Between a robot's insulating disc and its torch holder goes a ring that may carry welding voltage. The screws that fix it run into a steel flange at earth, so they must not touch it.

Datum is the disc's front face, angles seen from the front. The disc is 84 mm across with a 55 mm centring recess, 4 mm deep. Five M4 screws come through on a 66 mm circle, at 30, 90, 150, 210 and 330°. A 4 mm pin, 10 mm long, enters the disc at 60°, in a blind hole 6 mm deep, so it doesn't reach the flange. Each screw has an insulating bush: 6.8 mm outside, 7.8 mm long, with a collar 11 mm across and 2 mm high, then a 0.8 mm washer. The holder sits in front, with M5 threads at x = ±8, 32 mm below the axis, and 4 mm pins at x = ±15.5, 28 mm below.

A 22 mm cable passes through. Twist peaks at 25 N·m. 400 a year.

Aluminium 6061 keeps weight off the wrist, and the ring is round, so it is turned and then drilled from both faces. It is 80 mm across, inside the disc's edge, with a 42 mm bore for the cable. A 3 mm spigot of 54.9 mm centres it in the disc.

Thickness comes from the screws. The bush needs 8 mm of metal, 0.2 mm more than its length, so that its collar seats. Its collar, the washer and an M4 head add 2 + 0.8 + 4 = 6.8 mm, which I keep below the front face, so the counterbores are 8 mm deep and the ring is 16 mm thick. They are 11.5 mm wide, to clear the collars.

The holder's two M5 screws go in from behind, with heads sunk 6 mm so that they stay off the disc. The rear pin is pressed into this ring. The holder's pins slip into holes in its front.

CAD program (build123d, mm):

```python
"""Torch ring. Heights h run forward, along -y, and the disc's front face lies at h = 113; z is up."""

import math
from build123d import *

UP = Plane.XY  # (x, y), z
AHEAD = Plane.XZ  # (x, z), h
CENTRE = ((0, 0),)
CUT = Mode.SUBTRACT
THREAD = {3: (0.5, 2.5, 3.4, 6.5), 4: (0.7, 3.3, 4.5, 8), 5: (0.8, 4.2, 5.5, 10), 6: (1, 5, 6.6, 11), 8: (1.25, 6.8, 9, 15),
          10: (1.5, 8.5, 11, 18), 12: (1.75, 10.2, 13.5, 20), 16: (2, 14, 17.5, 26), 20: (2.5, 17.5, 22, 33)}
LEAD_IN = 0.5  # chamfer on seats and spigots
DOWEL_PRESS, DOWEL_PLAY = 0.03, 0.02  # a dowel's hole in the piece that keeps it, and in the one that slips over it


def circle_of(pcd, count, start=0):
    """Points on a bolt circle."""
    angles = [math.radians(start + 360 * k / count) for k in range(count)]
    return [(pcd / 2 * math.cos(a), pcd / 2 * math.sin(a)) for a in angles]


def polar(r, angle):
    return circle_of(2 * r, 1, angle)[0]


def outline(points):
    """A sketch through corners (u, v), or (u, v, radius) where they are rounded."""
    with BuildSketch() as shape:
        Polygon(*[p[:2] for p in points], align=None)
        for u, v, radius in (p for p in points if len(p) > 2 and p[2]):
            fillet(shape.vertices().sort_by_distance((u, v, 0))[0], radius)
    return shape.sketch


def slab(plane, shape, start, end, mode=Mode.ADD, edge=0, draft=0):
    """Extrudes corners or a sketch between two heights; edge rounds both rims, and draft narrows it on the way."""
    sketch = outline(shape) if isinstance(shape, list) else shape
    with BuildPart() as body:
        extrude(plane.offset(start) * sketch, amount=abs(end - start), dir=plane.z_dir * math.copysign(1, end - start), taper=draft)
        if edge:
            fillet(body.faces().filter_by(Axis(plane.origin, plane.z_dir)).edges(), edge)
    add(body.part, mode=mode)


def rod(plane, d, start, end, at=CENTRE, mode=Mode.ADD):
    with BuildSketch() as discs:
        with Locations(*at):
            Circle(d / 2)
    slab(plane, discs.sketch, start, end, mode)


def bore(plane, d, start, end, at=CENTRE):
    rod(plane, d, start, end, at, CUT)


def chamfered(profile):
    """A turned profile (radius, height), with each (radius, height, chamfer) broken."""
    out = []
    for k, p in enumerate(profile):
        if len(p) == 2:
            out.append(p)
            continue
        for q in (profile[k - 1], profile[(k + 1) % len(profile)]):
            share = p[2] / math.dist(p[:2], q[:2])
            out.append((p[0] + (q[0] - p[0]) * share, p[1] + (q[1] - p[1]) * share))
    return out


def spun(plane, corners, mode=Mode.ADD, at=(0, 0)):
    """Revolves corners (radius, height) or (radius, height, fillet) about the plane's normal."""
    origin = plane.from_local_coords((*at, 0))
    revolve(Plane(origin, x_dir=plane.x_dir, z_dir=-plane.y_dir) * outline(corners), Axis(origin, plane.z_dir), mode=mode)


def turned(profile, plane=UP):
    spun(plane, chamfered(profile))


def cleared(plane, m, start, end, at, head=None):
    """Clearance holes, counterbored from start to the height head."""
    bore(plane, THREAD[m][2], start, end, at)
    if head is not None:
        bore(plane, THREAD[m][3], start, head, at)


def dowelled(plane, d, face, floor, at, keeps=False):
    """Reamed holes for dowels, which this piece keeps or slips over."""
    bore(plane, d - DOWEL_PRESS if keeps else d + DOWEL_PLAY, face, floor, at)


BUSH_D = 7  # the bush's hole, 0.2 wider than the bush
BUSH_L = 8  # the metal it goes through, 0.2 more than its length
TOOL_BOLTS = circle_of(66, 6, 30)
TOOL_PIN_D = 4
TOOL_PIN_IN = 5
TOOL_PIN_ROOM = 6
RING_FROM, HOLDER_HEAD, RING_TO, COLLAR_ROOM = 113, 119, 129, 11.5
RING_HEAD = RING_FROM + BUSH_L
TORCH_RING = [(21, RING_FROM - 3, LEAD_IN), (27.45, RING_FROM - 3, LEAD_IN), (27.45, RING_FROM), (40, RING_FROM, LEAD_IN), (40, RING_TO, 1), (21, RING_TO, LEAD_IN)]
HOLDER_BOLTS, RING_BOLTS = [(-8, -32), (8, -32)], [p for p in TOOL_BOLTS if p[1] > -30]
RING_PIN = [polar(33, 60)]
HOLDER_PINS = [(-15.5, -28), (15.5, -28)]

with BuildPart() as ring:
    turned(TORCH_RING, AHEAD)
    bore(AHEAD, BUSH_D, RING_TO, RING_FROM, RING_BOLTS)
    bore(AHEAD, COLLAR_ROOM, RING_TO, RING_HEAD, RING_BOLTS)
    cleared(AHEAD, 5, RING_FROM, RING_TO, HOLDER_BOLTS, HOLDER_HEAD)
    dowelled(AHEAD, TOOL_PIN_D, RING_FROM, RING_FROM + TOOL_PIN_IN, RING_PIN, keeps=True)
    dowelled(AHEAD, TOOL_PIN_D, RING_TO, RING_TO - TOOL_PIN_ROOM, HOLDER_PINS)

result = ring.part
```
